- Joins the front of an eyeglass frame to the temple hinge and covers the rim's screw lock from the front.
- Datum: centre of the seam with the temple, on the temple's inner face; x outward, y rearward, z up.
- Temple: square end at y 0, 1 mm thick (x 0 to 1), 4.6 mm high. It butts here when open, and the outsides should be flush.
- Hinge: its foot is soldered on inside, from y -4 to -6.4, 3.5 mm high; the supplier cuts it to reach the part.
- Lock: its threaded half offers a flat flank through (-2.9, -11.0, -0.7), facing forward, 17 degrees outward and 4 degrees downward. The other half lies 0.3 mm behind that plane and must stay free to move.
- The rim's front is to be lapped as far in as the lens's edge, and no further. This edge passes x -5 at z 0.6 and, seen from the front, leans 17 degrees inward toward the top.
- Load: 1 N outward or upward on the temple's end, 128 mm behind the seam.
- Opticians bend it to set the temple's angle.
- Quantity: 50,000 a year and 50,000 mirrored.

The two faces to be joined stand at an angle, so a single bent strip does the job: outward along the lock's flank, round one bend of about 73 degrees, and back to the seam. At this volume it is blanked and bent in a progressive die, which wants one thickness and an inside radius of at least that thickness. I give it 1.2 mm for both.

The strip is as high as the temple, 4.6 mm, and flush with it outside. The extra 0.2 mm of thickness goes inward, out of sight. At the bend, 139 mm from the load, 1 N outward gives 139 / (4.6 × 1.2² / 6) = 126 MPa. Quarter-hard 304 stainless yields at 515 MPa and can still be bent by an optician.

The front leg lies flat on the threaded half's flank, so the moving half keeps its 0.3 mm. It runs on inward to lap the rim. The long outer edges are rounded to 0.3 mm, and the part is polished with the soldered front.

The part in FreeCAD (millimetres):

```python
"""Left end piece."""

import FreeCAD as App
import Part
from FreeCAD import Vector
from math import cos, pi, radians, sin, tan

LENS_CENTRE, LENS_WRAP, LENS_TILT = Vector(35.1, 0.7, -9.5), 4, 8
LENS_R = 130
OUTLINE_RADII, OUTLINE_STEP = (16, 36.5, 16, 27.5, 25, 27.5), 60
OUTLINE_START, OUTLINE_ANGLE = (26.3, 5.9), 3
RIM_DEPTH = 2
RIM_CANT = 11    # against the sphere, so that the groove lies square to the lens's axis
SPLIT_ANGLE = 11
LOCK_OFFSET = 1.5
LOCK_EYE_W = 2
LOCK_TAPER, LOCK_RELIEF = 13, 0.3    # the nut carries the end piece so far clear of the eye, and further from the rim
STRIP_T, STRIP_H = 1, 4.6    # the temple's edges are buffed round
SEAM = Vector(65.3, 14, 0)    # on the temple's inner face
END_EDGE, END_BEND_R, END_CUT_ANGLE = 0.3, 1.2, 17
END_T = 1.2    # thicker than the temple, on the inside
X_AXIS, Y_AXIS, Z_AXIS = Vector(1, 0, 0), Vector(0, 1, 0), Vector(0, 0, 1)
LENS = App.Placement(LENS_CENTRE, App.Rotation(X_AXIS, LENS_TILT) * App.Rotation(Z_AXIS, LENS_WRAP))
SIDE = App.Placement(SEAM, App.Rotation())
SPHERE_CENTRE = Vector(0, LENS_R, 0)
JOINTS = [OUTLINE_ANGLE + OUTLINE_STEP * k for k in range(len(OUTLINE_RADII) + 1)]


def on_sphere(p):
    """The point p = x + iz of the flat outline, laid on the lens's sphere; arcs stay arcs."""
    k = 1 / (1 + abs(p) ** 2 / (2 * LENS_R) ** 2)
    return Vector(k * p.real, 2 * LENS_R * (1 - k), k * p.imag)


def on_rim(angle):
    """A place on the floor of the groove, in the middle of the wire: x outward, y rearward, z along the wire."""
    angle = OUTLINE_ANGLE + (angle - OUTLINE_ANGLE) % 360
    turns = [radians(min(joint, angle)) for joint in JOINTS]
    ways = [complex(cos(a), sin(a)) for a in turns]
    p = complex(*OUTLINE_START) + sum(r * (b - a) for r, a, b in zip(OUTLINE_RADII, ways, ways[1:]))
    out = on_sphere(p + ways[-1] / 1000) - on_sphere(p - ways[-1] / 1000)
    rearward = SPHERE_CENTRE - on_sphere(p)
    turn = App.Rotation(out, rearward, out.cross(rearward), "XZY")
    return App.Placement(on_sphere(p), turn * App.Rotation(Z_AXIS, -RIM_CANT))


def end_bend():
    """The end piece's inner corner, with z along its bend, and the angle through which it is bent."""
    seat = (
        SIDE.inverse()
        * LOCK
        * App.Placement(Vector(), App.Rotation(Z_AXIS, LOCK_TAPER))
        * App.Placement(Vector(0, -LOCK_EYE_W / 2 - LOCK_RELIEF, 0), App.Rotation())
    )
    seat_y = seat.Rotation.multVec(Y_AXIS)
    inner = Vector(STRIP_T - END_T, 0, 0)
    corner = inner + Vector(0, (seat.Base - inner).dot(seat_y) / seat_y.y, 0)
    turn = App.Rotation(X_AXIS, seat_y, X_AXIS.cross(seat_y), "XZY")
    return App.Placement(corner, turn), pi - seat_y.getAngle(X_AXIS)


def make_left_end_piece():
    """It laps the front of the rim and hides the lock. Bending it sets how far the temple opens."""
    corner, angle = end_bend()
    bend = END_BEND_R * tan(angle / 2)    # from the corner to where the bend begins

    def on_leg(along, out):
        """A point of the bent leg, so far from the corner and from the inner face."""
        return Vector(-along * sin(angle) + out * cos(angle), -along * cos(angle) - out * sin(angle), -STRIP_H)

    def mid_bend(out):
        """The point halfway round the bend, so far from the inner face."""
        r = END_BEND_R + out
        return Vector(r * cos(angle / 2) - END_BEND_R, bend - r * sin(angle / 2), -STRIP_H)

    inner_end, inner_bend = Vector(0, 15, -STRIP_H), Vector(0, bend, -STRIP_H)
    outer_end, outer_bend = Vector(END_T, 15, -STRIP_H), Vector(END_T, bend, -STRIP_H)
    profile = [
        Part.LineSegment(inner_end, inner_bend),
        Part.Arc(inner_bend, mid_bend(0), on_leg(bend, 0)),
        Part.LineSegment(on_leg(bend, 0), on_leg(10, 0)),
        Part.LineSegment(on_leg(10, 0), on_leg(10, END_T)),
        Part.LineSegment(on_leg(10, END_T), on_leg(bend, END_T)),
        Part.Arc(on_leg(bend, END_T), mid_bend(END_T), outer_bend),
        Part.LineSegment(outer_bend, outer_end),
        Part.LineSegment(outer_end, inner_end),
    ]
    wire = Part.Wire([curve.toShape() for curve in profile])
    strip = Part.Face(wire).extrude(Vector(0, 0, 2 * STRIP_H))
    strip.Placement = corner

    envelope = Part.makeBox(40, 40, STRIP_H, Vector(-20, -40, -STRIP_H / 2))
    clear_of_lens = Part.makeBox(40, 80, 80, Vector(0, -40, -40))
    lens_edge = (
        SIDE.inverse()
        * LENS
        * on_rim(END_CUT_ANGLE)
        * App.Placement(Vector(0, -RIM_DEPTH / 2, 0), App.Rotation(Z_AXIS, LOCK_TAPER))
    )
    clear_of_lens.Placement = lens_edge * clear_of_lens.Placement

    piece = strip.common(envelope).common(clear_of_lens)
    long_edges = [
        edge for edge in piece.Edges
        if edge.BoundBox.XMin > STRIP_T - 0.01 and edge.BoundBox.ZLength < 0.01
    ]
    return piece.makeFillet(END_EDGE, long_edges)    # runs on round the bend


LOCK = LENS * on_rim(SPLIT_ANGLE) * App.Placement(Vector(LOCK_OFFSET, 0, 0), App.Rotation())

result = make_left_end_piece()
Part.show(result)
```
